Design the link that stops a cabinet door at 130°. It lies flat at the door's foot, between a stud on the door and a stud on the deck. With the door shut, positions from the hinge axis are:
- Door stud: 70 mm along the door, 3 mm behind.
- Deck stud: 130 mm along, 24 mm behind.
- Recess that holds the link when shut: up to 268 mm along and 105 mm behind.

Further requirements:
- Each stud carries a bush 8 mm in diameter and 3 mm high, with a 15 mm washer above it. The link must move freely on both.
- It must not hold the door off its closed position.
- Load: a hand pushes the open door's edge with 50 N, 290 mm from the axis. At 130° the line through both studs passes 32.6 mm from the axis.
- Indoors, 1,000 a year.

The studs are 63.6 mm apart with the door shut and 190.1 mm apart at 130°. A flat strap with an eye on the door and a slot on the deck follows that without a second joint, and the slot's far end is the stop.

Eye and slot are 8.3 mm wide for the 8 mm bushes. At the near end the slot runs 2 mm further than the shut door needs, so the strap never holds the door off.

The hand's push becomes 50 x 290/32.6 = 445 N in the strap. The strap is 16 mm wide, which leaves 3.85 mm on each side of the slot: 445/(2 x 3.85 x 2) = 29 MPa.

It is 2 mm DC01 steel, 208 mm long, laser cut flat, tumbled and zinc plated. Under washers held 3 mm up by the bushes, that thickness leaves 1 mm of play.

CAD program (OpenSCAD, mm):

```openscad
// Check strap.

$fn = 96;

WIDTH = 300;
DEPTH = 1070;
SIDE_X = WIDTH / 2;
FRONT_Y = -DEPTH / 2;
POST_W = 20;
STILE_W = POST_W;
HINGE = [STILE_W / 2 - SIDE_X, FRONT_Y + STILE_W / 2];  // the door's hinge axis; it and both studs are given from the cabinet's middle
DOOR_SWING = 130;  // a slotted check strap stops the door
CHECK_W = 16;
CHECK_T = 2;
CHECK_PLAY = 0.3;
CHECK_DOOR = [-70, -522];
CHECK_DECK = [-10, -501];
CHECK_BUSH = [5.3, 8, 3];

function turned(v, a) = [v.x * cos(a) - v.y * sin(a), v.x * sin(a) + v.y * cos(a)];
function check_length(swing) = norm(HINGE + turned(CHECK_DOOR - HINGE, -swing) - CHECK_DECK);

CHECK_SHUT = check_length(0);
CHECK_OPEN = check_length(DOOR_SWING);

eps = 0.01;

module slot(from, to, width, height) {
    hull()
        for (x = [from, to])
            translate([x, 0, 0])
                cylinder(d = width, h = height);
}

// Its eye turns on the door, and the far end of its slot meets the bush on the deck.
// The origin is the eye's centre, on the strap's underside, and the slot runs along +x.
module check_strap() {
    wide = CHECK_BUSH[1] + CHECK_PLAY;
    near = CHECK_SHUT - CHECK_T;
    far = CHECK_OPEN - CHECK_PLAY / 2;

    difference() {
        slot(0, far + CHECK_T, CHECK_W, CHECK_T);
        translate([0, 0, -eps]) {
            slot(near, far, wide, CHECK_T + 2 * eps);
            cylinder(d = wide, h = CHECK_T + 2 * eps);
        }
    }
}

check_strap();
```
